A technician must be able to pull all the control electronics out of a robot's nose in one piece. The part slides on two ledges, whose tops and front faces are the datum; they are 128 mm long and start 110 mm either side of the centreline, with an inner edge rounded to 4 mm, and walls stand at 136 mm. It leaves through an opening 266 mm wide that reaches 80 mm above the ledges and 54 mm below. M4 threads sit in the ledges' front faces at ±124 mm, 16 and 32 mm below the tops. It carries a computer (100 × 100 mm), a motor driver (100 × 56), a safety controller (90 × 56) and a 110 × 96 mm circuit board, about 1 kg together. A self-aligning plug, 120 × 26 mm with fixings at ±71 mm, must face rearward 200 mm behind the ledges' fronts, centred 52 mm up. The interior is dry. One per robot, 200 a year.

Two bends turn one 2 mm blank into tray, handle and connector wall. Galvanised steel needs no paint.

The floor is 260 mm wide, 3 mm clear of the opening on each side, and overlaps each ledge by 20 mm. Its 200 mm length takes the four units in two rows, and runs on 72 mm behind the ledges. Their holes are for pressed-in nuts and standoffs, so nothing has to be held from below. The standoffs end flush, but the nuts stand 1.5 mm below the floor. They must stay between the ledges, though the opening lets the drawer run 3 mm to either side. That is why the computer's middle is 58 mm from the centreline, and the circuit board's 65. With the computer at 65 mm too, its outer two nuts, 6.3 mm across, would reach 110.2 mm and catch the ledge when the drawer runs 1 mm to that side. At 58 mm they reach 103.2 mm, or 106.2 with the drawer right over, and 18 mm is left between computer and circuit board.

In front, a lip turns down 14 mm and serves as the grip. At its ends two ears run down to 39 mm below the ledge tops and take the M4 screws. When the lip meets the ledges, the plug is home.

At the rear the sheet turns up. The wall is 14 mm high across the width and rises to 70 mm only over the middle 160 mm, where the plug sits in a 121 × 27 mm window. The bend also keeps the floor's rear edge, which has no ledges under it, from sagging in the middle. It doesn't help against the push of mating, which comes 52 mm up and bends the wall about its foot: each 100 N makes 5.2 N m, or 49 N/mm² over 160 mm of 2 mm sheet, which soft steel bears. The holes for nuts and standoffs are drilled.

CAD program (CadQuery, mm):

```python
"""Electronics tray. Its front lip is the grip, and ends in two ears that are screwed to the ledges' front faces. Its back wall carries the plug.

The front is toward -y. z = 0 is the ledges' tops, 98 mm above the ground; their front faces lie at y = -338.
"""

import cadquery as cq

BULKHEAD_T = 2
GUARD_X = 110
GUARD_Y = 64
GUARD_TOP = 98
CASTER_Y = 274
TRAY_X, TRAY_Y, TRAY_Z, TRAY_LIP = 130, (-CASTER_Y - GUARD_Y, -138), GUARD_TOP, 14  # a drawer: it slides on the ledges, out through the opening in front
TRAY_SCREWS = [(124, 66), (124, 82)]
DOCK_Z = 150
DOCK_PLUG = (60, 13)
DOCK_FLANGE = (78, 3)
DOCK_PITCH = 142
DOCK_TOP = 168
BOARD_AT = (65, -260)
BOARD_HOLES = (50, 43)
UNITS = {
    "Motor driver": (80, 48),
    "Computer": (84, 92),
    "Safety controller": (70, 48),
}
ON_TRAY = [("Motor driver", 52.5, -180), ("Safety controller", -52.5, -180), ("Computer", -58, -260)]  # the computer's outer nuts clear the ledge
CLEAR = {3: 3.4, 4: 4.5, 5: 5.5, 6: 6.6, 8: 9, 10: 11}
CLINCH = {3: 4.2, 4: 5.4, 5: 6.4, 6: 8.7}  # holes for self-clinching nuts


def four(x, y):
    return [(x, y), (-x, y), (x, -y), (-x, -y)]


def both(points):
    return [(side * x, y) for side in (1, -1) for x, y in points]


def about(centre, points):
    return [(centre[0] + x, centre[1] + y) for x, y in points]


def feet(name, x, y):
    a, b = UNITS[name]
    return about((x, y), four(a / 2, b / 2))


DOCK_HOLES = both([(DOCK_PITCH / 2, DOCK_Z - TRAY_Z)])

(front, rear), t = TRAY_Y, BULKHEAD_T
r = t  # inside radius of the bends
front_face = cq.Workplane("XZ", origin=(0, front, 0))
rear_face = cq.Workplane("XZ", origin=(0, rear, 0))

# the folded sheet: front lip, floor and rear lip
tray = (
    cq.Workplane("YZ")
    .moveTo(front, -TRAY_LIP)
    .lineTo(front, -r)
    .tangentArcPoint((front + r, 0), relative=False)
    .lineTo(rear - t - r, 0)
    .tangentArcPoint((rear, t + r), relative=False)
    .lineTo(rear, TRAY_LIP)
    .lineTo(rear - t, TRAY_LIP)
    .lineTo(rear - t, t + r)
    .tangentArcPoint((rear - t - r, t), relative=False)
    .lineTo(front + r, t)
    .tangentArcPoint((front - t, -r), relative=False)
    .lineTo(front - t, -TRAY_LIP)
    .close()
    .extrude(TRAY_X, both=True)
)

# the ears
ear_bottom = TRAY_SCREWS[0][1] - 7 - TRAY_Z
tray = tray.union(
    front_face
    .pushPoints(both([((GUARD_X + TRAY_X) / 2, (ear_bottom - TRAY_LIP) / 2)]))
    .rect(TRAY_X - GUARD_X, -TRAY_LIP - ear_bottom)
    .extrude(t)
)

# the back wall
wall_top = DOCK_TOP - TRAY_Z
tray = tray.union(
    rear_face
    .center(0, (TRAY_LIP + wall_top) / 2)
    .rect(2 * (DOCK_FLANGE[0] + 2), wall_top - TRAY_LIP)
    .extrude(t)
)

# the opening for the plug, and its two screw holes
tray = tray.cut(
    rear_face
    .center(0, DOCK_Z - TRAY_Z)
    .rect(2 * DOCK_PLUG[0] + 1, 2 * DOCK_PLUG[1] + 1)
    .extrude(t)
)
tray = tray.cut(rear_face.pushPoints(DOCK_HOLES).circle(CLINCH[4] / 2).extrude(t))

# the ears' screw holes
tray = tray.cut(
    front_face
    .pushPoints(both([(x, z - TRAY_Z) for x, z in TRAY_SCREWS]))
    .circle(CLEAR[4] / 2)
    .extrude(t)
)

# the holes in the floor for the units and the board
tray = tray.cut(
    cq.Workplane("XY")
    .pushPoints([p for unit in ON_TRAY for p in feet(*unit)])
    .circle(CLINCH[3] / 2)
    .extrude(t)
)
tray = tray.cut(
    cq.Workplane("XY")
    .pushPoints(about(BOARD_AT, four(*BOARD_HOLES)))
    .circle(4.2 / 2)
    .extrude(t)
)

result = tray
```
